A short belt conveyor lies across the front of a feed mixer; design its front side plate, 30 a year. Datum is the rollers' axis height at the conveyor's middle, in mm. At +600 sits a drum motor with M8 threads 26 to each side of its axis. At -600 a standing 25 axle must slide 18 each way to tension the belt; its M10 tension screw pulls from a lug that is welded on the plate's outside, from -680 to -690 and 22 up and down. Other neighbours: the belt's bed, M6 threads at 0 and ±400, 28 up; a seal strip inside, M8 screws at ±180 and ±540, 87 up; the front wall outside, M8 screws at ±200 and ±600, 118 up; a bumper outside, M8 threads at 0, ±320 and ±640, 89 down, with its lead at -380. Each roller pulls with 1 kN, and 1.4 kN hangs on the plate. Wet feed lies against it.

Everything meets this plate from two sides, so I keep it flat: stainless, 7.94 thick, 1,400 x 241, laser cut. The slot and the drum's holes come in the same cut, which holds the rollers in line without milling. The threads and the bed's holes are drilled.

The thickness gives the M8 threads for seal and wall one diameter of hold. Where the neighbour has the thread, the plate has clearance holes: 6.6 for the bed, 9 for drum and bumper. The bumper's lead passes a 14 hole.

The sliding axle runs in a slot 65 long and 25.3 high, which gives nearly 20 each way and 0.3 of play. The plate reaches 134 above the rollers' axis, 16 past the wall's screws, and 107 below it, 18 past the bumper's.

The part in build123d (millimetres):

```python
"""Front rail. The solid's x runs along it from the conveyor's middle; its y is the height above the ground, with the rollers' axis at 562. The names below call these two Y and Z, as on the whole machine. The inner face lies on the solid's z = 0."""

from build123d import *

T8 = 7.94
CLEAR = {3: 3.4, 4: 4.5, 5: 5.5, 6: 6.6, 8: 9, 10: 11, 12: 13.5, 14: 15.5, 16: 17.5, 20: 22}  # ISO 273 clearance holes
RAIL_HALF = 700
RAIL_Z = 455
RAIL_T = T8
ROLLER_Y = 600
ROLLER_Z = 562
IDLER_JOURNAL = 25
DRUM_BOLTS = 26
BED_SCREWS = [(y, 590) for y in (-400, 0, 400)]
BELT_SEAL_SCREWS = [(y, 649) for y in range(-540, 541, 360)]
WALL_SCREWS = [(y, 680) for y in (-600, -200, 200, 600)]
BUMPER_TOP = 514
EDGE_H = 58
EDGE_DROP = 12
EDGE_LEAD_Y = -380
EDGE_Z, EDGE_YS = BUMPER_TOP - EDGE_H / 2, range(-640, 641, 320)
BUMPER_SCREWS = [(y, EDGE_Z - EDGE_DROP) for y in EDGE_YS]
SIDES = (1, -1)


def span(u0, u1, v0, v1, mode=Mode.ADD):
    """A rectangle in the open sketch, by its edges."""
    with Locations(((u0 + u1) / 2, (v0 + v1) / 2)):
        Rectangle(abs(u1 - u0), abs(v1 - v0), mode=mode)


def pierce(d, *points):
    """Round holes in the open sketch."""
    with Locations(*points):
        Circle(d / 2, mode=Mode.SUBTRACT)


DRUM_SCREWS = [(ROLLER_Y + s * DRUM_BOLTS, ROLLER_Z) for s in SIDES]
EDGE_LEAD = (EDGE_LEAD_Y, EDGE_Z - EDGE_DROP)


def rail_holes():
    """Holes for bed, drum and seal, and the axle's slot, in the open sketch."""
    pierce(CLEAR[6], *BED_SCREWS)
    pierce(CLEAR[8], *DRUM_SCREWS)
    pierce(8, *BELT_SEAL_SCREWS)
    with Locations((-ROLLER_Y, ROLLER_Z)):
        SlotOverall(65, IDLER_JOURNAL + 0.3, mode=Mode.SUBTRACT)


with BuildPart() as rail:
    with BuildSketch():
        span(-RAIL_HALF, RAIL_HALF, RAIL_Z, WALL_SCREWS[0][1] + 16)
        rail_holes()
        pierce(8, *WALL_SCREWS)
        pierce(CLEAR[8], *BUMPER_SCREWS)
        pierce(14, EDGE_LEAD)
    extrude(amount=RAIL_T)

result = rail.part
```
